Background: a driverless vehicle carries its electronics in a cabinet 630 mm high, closed in front by two curved doors. This part forms the back and both sides.

Datum: cabinet floor z = 0, centre line y = 0, x towards the doors.
- Outer faces: back at x = 195, sides at y = ±240.
- The doors' rear edges start at x = 396 and lean back 25 mm over the height.
- A 10 kg electronics plate hangs on the back at y = ±185, z = 40, 275 and 510.
- An 80 mm fan (holes 71.5 mm square) blows out at z = 572; fresh air enters low down.
- Two sensors at y = ±185, z = 600 each need a 14 mm plug hole and two M4 screws, 32 mm apart and 6 mm higher.
- Three 22 mm panel devices sit in the wall at y = -240, at x = 290, z = 480, 525 and 570.

Indoor use, visible surfaces, 80 a year.

Back and sides are one U-shaped blank of 1.5 mm steel, laser-cut and bent twice, so the visible rear corners have no seam. A radius punch gives them 12 mm outside.

The side edges are cut on a slant parallel to the doors and end 3 mm short of them, which leaves an even gap. All openings are cut in the flat. Six 7.1 mm holes take pressed standoffs for the electronics plate, so the plate needs no screw heads on the back.

Seven slots of 56 × 5 mm let the fan's air out. Fifteen of 60 × 5 mm, centred at z = 90, let it in; the inlet has more than twice the outlet's area, and the air rises past most of the plate. The device holes are 22.3 mm. The sheet is open in front and limp on its own, so it relies on plates fixed inside it at top and bottom.

The model, in CadQuery:

```python
"""Cabinet body."""

from math import atan2, cos, tan
import cadquery as cq

HALF_W = 240
COVER_T = 1.5
CABINET_BACK = 195
CABINET_H = 630
CABINET_R = 12
LEAN = atan2(25, CABINET_H)  # the doors lean back
DOOR_EDGE = 396
DOOR_GAP = 3
BUTTON_HOLE = 22.3
SIDE_DEVICE_X, SIDE_DEVICES = 290, {"Key switch": 570, "Release button": 525, "Buzzer": 480}  # in the right wall
WELL_SENSORS = [(-185, 600), (185, 600)]
WELL_SENSOR_SCREWS, WELL_SENSOR_HOLE = [(-16, 6), (16, 6)], 14
PANEL_Z = 275
PANEL_POSTS = [(x, y) for x in (-185, 185) for y in (-235, 0, 235)]
FAN_HOLES = 71.5
FAN_Z = 572
CLEARANCE = {3: 3.4, 4: 4.5, 5: 5.5, 6: 6.6, 8: 9}


def side_edge(z):
    """Where the body's sides end, behind the doors."""
    return (DOOR_EDGE - DOOR_GAP) / cos(LEAN) - z * tan(LEAN)


def back_wall(z=0):
    """A workplane on the back wall, centred at height z."""
    return cq.Workplane("YZ", origin=(CABINET_BACK, 0, z))


hollow = (
    cq.Workplane("XY", origin=(CABINET_BACK + COVER_T, 0, 0))
    .box(DOOR_EDGE - CABINET_BACK, 2 * (HALF_W - COVER_T), CABINET_H, centered=(False, True, False))
    .edges("|Z and <X")
    .fillet(CABINET_R - COVER_T)
)
body = (
    cq.Workplane("XZ")
    .polyline([
        (CABINET_BACK, 0),
        (side_edge(0), 0),
        (side_edge(CABINET_H), CABINET_H),
        (CABINET_BACK, CABINET_H),
    ])
    .close()
    .extrude(HALF_W, both=True)
    .edges("|Z and <X")
    .fillet(CABINET_R)
    .cut(hollow)
)

# back wall
posts = back_wall(PANEL_Z).pushPoints(PANEL_POSTS).circle(3.55).extrude(COVER_T)  # pressed standoffs
fan_screws = (
    back_wall(FAN_Z).rarray(FAN_HOLES, FAN_HOLES, 2, 2).circle(CLEARANCE[4] / 2).extrude(COVER_T)
)
air_out = back_wall(FAN_Z).rarray(1, 9, 1, 7).slot2D(56, 5).extrude(COVER_T)
air_in = back_wall(90).rarray(80, 9, 3, 5).slot2D(60, 5).extrude(COVER_T)
well_sensors = (
    back_wall()
    .pushPoints(WELL_SENSORS)
    .circle(WELL_SENSOR_HOLE / 2)
    .pushPoints([(x + u, z + v) for x, z in WELL_SENSORS for u, v in WELL_SENSOR_SCREWS])
    .circle(CLEARANCE[4] / 2)
    .extrude(COVER_T)
)
body = body.cut(posts).cut(fan_screws).cut(air_out).cut(air_in).cut(well_sensors)

# right wall
side_devices = (
    cq.Workplane("XZ", origin=(0, -HALF_W, 0))
    .pushPoints([(SIDE_DEVICE_X, z) for z in SIDE_DEVICES.values()])
    .circle(BUTTON_HOLE / 2)
    .extrude(-COVER_T)
)
result = body.cut(side_devices)
```
